On a turntable's steel disc, 15 mm thick and 1250 mm in radius, low rails guide a wheeled stand into place, and each of their posts, an 80 mm square tube, needs a removable footing. The outermost posts stand 900 mm along the rails and 713 across from the disc's centre, nothing may stick out over the disc's edge, and on the inner side the stand's wheels pass 110 mm from the middle of a post. A badly aimed stand pushes a post across the rail with up to 1 kN, 290 mm above the disc. Three of the posts carry the rail at the stand's far end. Two clamps on that rail press the stand down with 5 kN each, 180 mm inside the rail's middle, and so pull the rail up; each clamp stands almost over an outer post. Forty tables a year take nine each.

The footing is a plate under the post, laser cut from 10 mm S235 and welded to it. Two M12 screws hold it in threads in the disc.

The disc's edge decides the shape. A plate 150 square under an outermost post would have its corner at √(975² + 788²) = 1254, past the edge. So I make it 150 long but only 96 wide, and the corner comes to 1237. The long way lies along the rail, clear of the wheels.

The screws stand 58 either side of the middle. That is 18 from the tube, which leaves 9 beside an M12 head. The push is 1 kN x 290 = 290 N m across the plate. From the screws to the plate's edge is 48, so the two share 290 / 0.048 = 6 kN, which M12 holds easily. The clamps pull harder: about the plate's outer edge each gives 5 kN x (180 + 48) = 1140 N m, and one foot takes nearly all of it. Its screws share 1140 / 0.048 = 24 kN, 12 each, where an M12 of class 8.8 is tightened to about 40. Beside the tube they bend the plate with 12 kN x 18 = 216 N m. Over 96 x 10² / 6 = 1600 mm³ that is 135 MPa, and S235 yields at 235. The holes are 13.5, and that play helps when a whole welded rail with several feet is lowered on to its threads.

CAD program (CadQuery, mm):

```python
"""Guide foot."""

import cadquery as cq

CLEAR = {3: 3.4, 4: 4.5, 5: 5.5, 6: 6.6, 8: 9, 10: 11, 12: 13.5, 16: 17.5, 20: 22}

GUIDE_FOOT_T = 10
GUIDE_FOOT_HOLES = [(-58, 0), (58, 0)]

result = (
    cq.Workplane("XY")
    .rect(150, 96)
    .extrude(GUIDE_FOOT_T)
    .edges("|Z")
    .fillet(6)
    .cut(
        cq.Workplane("XY")
        .pushPoints(GUIDE_FOOT_HOLES)
        .circle(CLEAR[12] / 2)
        .extrude(GUIDE_FOOT_T)
    )
)
```
